A transfer machine's ram, chain idler and drive shaft all stand on one lengthwise member in the middle of its base. Design that member; ten are needed a year.

- It fits between two end webs 2,056 mm apart and crosses a beam halfway. Its top face lies 58 mm above that beam.
- Positions run from the nose web. Idler foot at 168: four M10 bolts, 38 either way along and 35 across. Shaft at 1,787: two bearing blocks with M14 bolts, 68.5 either way along and 62 across.
- The ram's feet, 172 mm wide, are screwed to risers 50 mm high, which are welded across the top at 983 and 1,651.
- A shoe 90 mm wide slides on the top from 295 to 920.
- Chains run past 120 mm either side of the centreline.
- The ram pushes with up to 4,712 N, and the chains pull on the shaft's sprockets 122 mm above the top face.

The top has to be flat, at least 172 mm wide for the ram's feet, and less than 240 mm to clear the chains. A rolled C180 x 22 channel laid web up gives 178 mm, and its 58 mm legs set the top at the right height by standing on the cross beam. Ten a year suits sawn S235 stock.

For bending I take the chain pull at its full height above the section, which errs on the safe side: 4,712 N x 137 mm to the neutral axis is 646 N m. With a modulus of about 12,800 mm3 at the tips of the rolled, tapered legs, that is 50 MPa, so the section is stiff rather than highly stressed.

The length is 2,056 mm, to meet both end webs. The web is 10 mm thick, which gives the idler's M10 bolts one diameter of thread, so those four holes are tapped. The bearing blocks get four 15.5 mm clearance holes for M14 bolts. The sliding track between them stays free of holes.

The model, in CadQuery:

```python
"""Bed. Its top face lies on x = 0 and looks toward -x; y runs aft from mid-length, so the nose web is at y = -1028."""

import math
import cadquery as cq

SIDES = (-1, 1)
BASE_L = 2070
BASE_Z = 145
BASE_WALL = 7
MIDDLE_SECTION = (152, 49, 6)
BED_SECTION = 178, 58, 10  # C180 x 22
MIDDLE_TOP = BASE_Z + MIDDLE_SECTION[1]
BED_TOP = MIDDLE_TOP + BED_SECTION[1]
SLOPE = 3.6
RAIL_Z = 596
RAIL = cq.Location((0, 0, RAIL_Z), (1, 0, 0), -SLOPE)
RAIL_H = 178
AXLE_H = RAIL_H / 2
CHAIN_12B = 19.05, 12.07, 11.68, 16.1, 1.8  # ISO 606 12B-1
CENTRE_RUN = 85
DRIVE_CENTRES = 287
PILLOW_H = 49.2  # shaft height
PILLOW_E = 137  # bolt spacing
TAIL_SHAFT_S = 1905
PILLOW_XS = (-824, -62, 62, 824)
CROSS_Z = BED_TOP + PILLOW_H
TAIL_SHAFT = (RAIL * cq.Location((0, TAIL_SHAFT_S, AXLE_H))).toTuple()[0]
DRIVE_ANGLE = math.degrees(math.asin((TAIL_SHAFT[2] - CROSS_Z) / DRIVE_CENTRES))
CROSS_Y = TAIL_SHAFT[1] - DRIVE_CENTRES * math.cos(math.radians(DRIVE_ANGLE))
IDLER_Y = CROSS_Y - CENTRE_RUN * CHAIN_12B[0]
IDLER_BOLTS = (70, 76)


def grid(size, middle=(0, 0)):
    return [(middle[0] + i * size[0] / 2, middle[1] + j * size[1] / 2) for i in SIDES for j in SIDES]


def beam(section, length, *drilled):
    """A sawn length along y, legs toward +x. drilled: (diameter, [(y, z), ...]) through the web."""
    width, legs, wall = section
    body = cq.Workplane("XY").box(legs, length, width, centered=(False, True, True))
    body = body.cut(
        cq.Workplane("XY", origin=(wall, 0, 0)).box(legs, length, width - 2 * wall, centered=(False, True, True))
    )
    for d, spots in drilled:
        body = body.cut(cq.Workplane("YZ").pushPoints(spots).circle(d / 2).extrude(wall))
    return body


blocks = grid((PILLOW_E, 2 * PILLOW_XS[2]), (CROSS_Y - BASE_L / 2, 0))
idler = grid(IDLER_BOLTS[::-1], (IDLER_Y - BASE_L / 2, 0))

result = beam(BED_SECTION, BASE_L - 2 * BASE_WALL, (15.5, blocks), (10, idler))
```
